- Front half of a toy robot's head, with eyes and mouth. The head doesn't turn.
- Datum: centre of the neck opening, level with the top of the body's collar; x across, y up, z back. The back half meets it at z 0.
- Collar: opening 17.1 x 11.2, wall 1.8 thick below y 0, split at z 3.5, so it closes round the neck.
- Back half: one 2.2 x 8 screw at (0, 5.4), head at z −6, in a tube that ends at z −8.2, with a seat 4.7 across and 0.8 deep in its end.
- Helmet: end face at z 0, two 2.2 x 8 screws at (±19.5, 9.1) with heads at z 1.8; its visor starts at y 16.
- Circuit board 24 x 18 x 1.2, level, top at y 11.6, centred on the datum. A cartridge and a button press it down with 7 N, shared with the back half.
- Eight wires of 0.7 mm pass up the neck.
- 200,000 a year.

The collar closes round the neck anyway, so the head needs no screw to the body. Below the neck I add a flange 2 mm wider all round and 1.5 mm thick, and the collar traps it.

The piece is injection-moulded ABS with 1.5 mm walls. It is open at the top for the cartridge's contacts and at the bottom for the wires. Those openings lean 3 degrees, so the tool shuts on itself and needs no slide.

Two bosses stand out at the sides like ears, 8.5 mm long, for the helmet's screws. These reach 6.2 mm in, and the holes are 7 deep. The middle boss has a short spigot that centres the back half's tube.

The board's front edge sits 2 mm deep in two grooves, 1.4 mm high for a 1.2 mm board. Boards are made to within 10%, and one of 1.32 mm would jam in a groove of 1.3 mm; here it has 0.08 mm to spare. A cartridge holds the board down on the grooves' floor; without one, the thinnest board, 1.08 mm, can move 0.32 mm when the button is pressed. The grooves run from y 10.35 to 11.75, and I ask the back half's designer for the same, so that the board lies level. There is no lead-in, so the fitter must enter it squarely. Eyes and mouth are sunk 0.5 mm into the skin.

CAD program (FreeCAD, mm):

```python
"""Face. Here y counts from the robot's hips, so the brief's datum lies at y 80.5; x and z are as in the brief."""

import math
import FreeCAD as App
import Part
from FreeCAD import Vector

SIDES = (1, -1)


def pair(x, y):
    return [(x, y), (-x, y)]


THIN = 1.5  # walls
CORE_DRAFT = 0.7  # bosses, ribs and bores
SHUT_OFF = 3  # lean of a window's edges, along which the halves of the mould shut on each other
SLIP = 0.1  # located fits
SCREW_L = 8
SCREW_ROOM = 0.7
PILOT_D, BOSS_D, SPIGOT_H = 1.65, 4.6, 0.8
HEAD_R = 16.8
HEAD_TOP = 93.5
BROW_TOP = 95.7
CHIN_Y = 80.7
CHIN_R = 11
HEAD_SCREW, HEAD_FLOOR_Z = (0, 85.9), -6
NECK_W, NECK_DEPTH, NECK_FLANGE, NECK_FLANGE_Y = 17, 11, 2, (76.8, 78.3)
EYES, EYE_SIZE, MOUTH_Y, MOUTH_SIZE = pair(6.2, 91.3), (8, 3.6), 85.3, (10, 1.6)
TUBES = pair(19.5, 89.6)
TUBE_D = 9.4
EAR_L = 8.5
SOCKET_BOARD, SOCKET_BOARD_TOP, SOCKET_RIB_X = (24, 18, 1.2), 92.1, 11


def outline(rounds, inset, z):
    """The line round a list of equal circles, anticlockwise, set in by inset."""
    normals = [math.atan2(b[1] - a[1], b[0] - a[0]) - math.pi / 2 for a, b in zip(rounds, rounds[1:] + rounds[:1])]
    arcs = []
    for (x, y, r), a, b in zip(rounds, normals[-1:] + normals, normals):
        turn, size = (b - a) % math.tau, r - inset
        angles = [a + turn * k / 2 for k in range(3)]
        arcs.append([Vector(x + size * math.cos(t), y + size * math.sin(t), z) for t in angles])
    edges = []
    for arc, to in zip(arcs, arcs[1:] + arcs[:1]):
        edges.append(Part.Arc(*arc).toShape())
        edges.append(Part.LineSegment(arc[2], to[0]).toShape())
    return Part.Wire(edges)


def slab(rounds, z0, z1, draft):
    """An outline drawn from z0 to z1 with draft."""
    lean = abs(z1 - z0) * math.tan(math.radians(draft))
    return Part.makeLoft([outline(rounds, 0, z0), outline(rounds, lean, z1)], True, True)


def oblong(x0, y0, x1, y1, r=0.2):
    return [(x1 - r, y0 + r, r), (x1 - r, y1 - r, r), (x0 + r, y1 - r, r), (x0 + r, y0 + r, r)]


def oval(x, y, length, width):
    return [(x + side * (length - width) / 2, y, width / 2) for side in SIDES]


def block(x0, y0, x1, y1, z0, z1, draft=CORE_DRAFT):
    """A rib, or the room of a notch, narrower at z1."""
    (x0, x1), (y0, y1) = sorted((x0, x1)), sorted((y0, y1))
    lean = abs(z1 - z0) * math.tan(math.radians(draft))
    wires = []
    for k, z in ((0, z0), (lean, z1)):
        corners = [(x0 + k, y0 + k), (x1 - k, y0 + k), (x1 - k, y1 - k), (x0 + k, y1 - k), (x0 + k, y0 + k)]
        wires.append(Part.makePolygon([Vector(x, y, z) for x, y in corners]))
    return Part.makeLoft(wires, True, True)


def turned(profile, at):
    """A profile of (r, z) revolved about z, its seam towards the middle of the head."""
    way = -1 if at[0] > 0 else 1
    points = [Vector(at[0] + way * r, at[1], z) for r, z in profile]
    face = Part.Face(Part.makePolygon(points + points[:1]))
    return face.revolve(Vector(at[0], at[1], 0), Vector(0, 0, 1), 360)


def post(at, d, z0, z1, draft=CORE_DRAFT, lead=0.0):
    """A boss, peg or hole that is d across at z1 and wider at z0; lead chamfers a peg's tip."""
    root, way = d / 2 + abs(z1 - z0) * math.tan(math.radians(draft)), math.copysign(lead, z1 - z0)
    tip = [(d / 2, z1 - way), (d / 2 - lead, z1)] if lead else [(d / 2, z1)]
    return turned([(0, z0), (root, z0), *tip, (0, z1)], at)


def bore(at, d, z0, z1, lead=0.3):
    """A seat that is d across at z1, entered from above at z0 through a chamfer."""
    mouth = d / 2 + (z0 - z1 - lead) * math.tan(math.radians(CORE_DRAFT))
    return turned([(0, z0), (mouth + lead, z0), (mouth, z0 - lead), (d / 2, z1), (0, z1)], at)


def head_body(inset=0.0):
    """The front half of the head with its neck; z = 0 is the seam."""
    r, chin, top = HEAD_R - inset, CHIN_Y + inset, BROW_TOP + bool(inset)
    jaw, flat = TUBES[0][1] - 2, CHIN_R - inset / 2
    start, end = Vector(0, chin + 0.15, flat), Vector(0, jaw, r)
    cheek = Part.Arc(start, Vector(0, chin + 0.33 * (jaw - chin), flat + 0.7 * (r - flat)), end).toShape()
    rest = Part.makePolygon([end, Vector(0, top + 1, r), Vector(0, top + 1, 0), Vector(0, chin, 0), start])
    bowl = Part.Face(Part.Wire([cheek] + rest.Edges)).revolve(Vector(0, 0, 0), Vector(0, 1, 0), 360)
    lean = SHUT_OFF if inset else CORE_DRAFT  # the room is open above and below
    half = bowl.common(block(-30, 70, 30, top, 0, -30, lean))
    if inset:
        neck = block(inset - NECK_W / 2, NECK_FLANGE_Y[0] - 1, NECK_W / 2 - inset, CHIN_Y + 2.8, 0, inset - NECK_DEPTH / 2, lean)
    else:
        neck = slab(oblong(-NECK_W / 2, NECK_FLANGE_Y[0] + 0.3, NECK_W / 2, CHIN_Y + 2.8), 0, -NECK_DEPTH / 2, CORE_DRAFT)
    return half.fuse(neck).removeSplitter()


(wide, deep, thick), foot = SOCKET_BOARD, HEAD_FLOOR_Z - 2.2
head = head_body()
flange = block(-NECK_W / 2 - NECK_FLANGE, NECK_FLANGE_Y[0], NECK_W / 2 + NECK_FLANGE, NECK_FLANGE_Y[1], 0, -NECK_DEPTH / 2 - NECK_FLANGE)
head = head.fuse(flange).removeSplitter()

groove = block(-wide / 2 - SLIP, SOCKET_BOARD_TOP - thick - 0.05, wide / 2 + SLIP, SOCKET_BOARD_TOP + 0.15, 0, -deep / 2 - 0.05, 0)  # 1.4 high, as a board may be 1.32 thick
room = head_body(THIN)
for way in SIDES:
    grip = block(way * (SOCKET_RIB_X - 0.6), SOCKET_BOARD_TOP - thick - 1.2, way * (SOCKET_RIB_X + 3), HEAD_TOP - 0.1, -HEAD_R, 2 - deep / 2)
    room = room.cut(grip.cut(groove))
room = room.cut(post(HEAD_SCREW, BOSS_D, -HEAD_R, foot))
head = head.cut(room).removeSplitter()

head = head.fuse(post(HEAD_SCREW, BOSS_D - SLIP, foot - 1, foot + SPIGOT_H, lead=0.3)).removeSplitter()
head = head.cut(bore(HEAD_SCREW, PILOT_D, foot + SPIGOT_H, HEAD_FLOOR_Z - SCREW_L - SCREW_ROOM))

for x, y in TUBES:
    stub = post((x, y), TUBE_D - 1.2, 0, -THIN * 2)
    stub = stub.makeFillet(1, [e for e in stub.Edges if abs(e.CenterOfMass.z + THIN * 2) < 1e-5])
    head = head.fuse(stub).removeSplitter()
    head = head.fuse(post((x, y), BOSS_D, -1, -EAR_L, 2, 0.5)).removeSplitter()
    head = head.cut(bore((x, y), PILOT_D, 0, THIN - EAR_L))

core = head_body(0.5)
for (x, y), size in (*((at, EYE_SIZE) for at in EYES), ((0, MOUTH_Y), MOUTH_SIZE)):
    mark = slab(oval(x, y, *size), -HEAD_R - 1, -6, 1)
    head = head.cut(mark.cut(core))

result = head.removeSplitter()
Part.show(result)
```
